Behind one corner of each flank of a robot base, a support has to hold the plastic covers and a socket. Distances run from the wheel's centreline toward the robot's end, heights from the floor. The covers need M4 threads at (271, 73), (271, 185) and (291, 74), all in one upright plane. A 22 mm panel socket sits at (213, 136) and is pushed with up to 100 N when someone plugs in. The base's top is at 44.8; it is 4.76 mm thick and has a slot for a 10 mm tab at 273. A sheet closes the space from 231.5 up, where a stay props the head. The bumper's inner lip, whose top is at 63, curves in through the plane of the threads from 293 on. Behind the piece, dowels are pressed in at (234, 143) and (264, 143) by an 8 mm ram that comes from outside. Build 2,000 a year.

All fixings lie in one plane, so a flat plate carries them without a bend: 4.76 mm S235, laser-cut and welded to the base and the stay. That thickness holds nearly seven turns of an M4 thread.

The upright is 18 mm wide and fills the height from base to sheet. Its foot widens past 291 mm to take the third thread. A 10 mm tab sets it in the base.

An arm 34 mm high reaches out to 195 mm and holds the socket in a 22.3 mm hole. Two 10 mm holes let the ram through, and one cuts into the arm's root, where about 24 mm of height is left. A 100 N push, 50 mm out, makes 5,000/(24 × 4.76²/6) = 55 MPa there.

The cover threads are tapped after welding, which keeps spatter out of them. It does not put them in place: a tap follows its laser-cut hole, and that moves with the weld. So a jig has to hold the plate by these three holes while it is welded, or the covers' seams will be uneven.

The part in build123d (millimetres):

```python
"""Port post, drawn lying flat: x is the distance from the wheel's centreline, y the height from the floor, and z runs through the plate from its inner face outward. In the names and the screw list, z is the height and y the distance from the robot's middle."""

from build123d import *

BUMPER_Z1 = 63
SLOT_Z0 = 233
SEAM_X = 282
PANEL_SCREWS = [(x, z, 253.5) for x in (-271, 271) for z in (73, 185)] + [(-230, 131, 261.5)]  # x, z, y under the head
LEG_SCREW_X = 291
LEG_SCREW_Z = 74
FLAP_X = 213
FLAP_Z = 131
PORT_RISE = 5
PORT_Z = FLAP_Z + PORT_RISE
THIN = 1.52
PLATE = 4.76
FLOOR_Z = SLOT_Z0 - THIN
ANGLE_DOWELS = [(234, 143), (264, 143)]
DOWEL_WAY_D = 10
BASE_Z = 40
BASE_TOP = BASE_Z + PLATE
COVER_POST_X = 263
TAB_W = 20
POST_TAB_X = 273
SMALL_TAB_W = 10


def holes(points, d):
    """Round holes in the sketch that is being drawn."""
    with Locations(*points):
        Circle(d / 2, mode=Mode.SUBTRACT)


def foot_tabs(points, width=TAB_W):
    """Tabs that reach down through the base from points on a plate's lower edge."""
    with Locations(*points):
        Rectangle(width, PLATE, align=(Align.CENTER, Align.MAX))


def post_outline(reach, arm_z, arm_h):
    """A post for the covers at one corner, with an arm toward the wheel."""
    x0, x1, foot = COVER_POST_X, SEAM_X - 1, LEG_SCREW_X + 6.5
    with BuildSketch() as post:
        Polygon((x0, BASE_TOP), (LEG_SCREW_X, BASE_TOP), (LEG_SCREW_X, BUMPER_Z1 + 1), (foot, LEG_SCREW_Z - 5), (foot, LEG_SCREW_Z + 7), (x1, LEG_SCREW_Z + 24), (x1, FLOOR_Z), (x0, FLOOR_Z), align=None)
        foot_tabs([(POST_TAB_X, BASE_TOP)], SMALL_TAB_W)
        with Locations(((reach + x1) / 2, arm_z)):
            RectangleRounded(x1 - reach, arm_h, 5)
        holes([(x, z) for x, z, _ in PANEL_SCREWS if x > 0] + [(LEG_SCREW_X, LEG_SCREW_Z)], 4)
    return post.sketch


with BuildPart() as post:
    with BuildSketch():
        add(post_outline(FLAP_X - 18, PORT_Z, 34))
        holes([(FLAP_X, PORT_Z)], 22.3)
        holes(ANGLE_DOWELS, DOWEL_WAY_D)
    extrude(amount=PLATE)

result = post.part
```
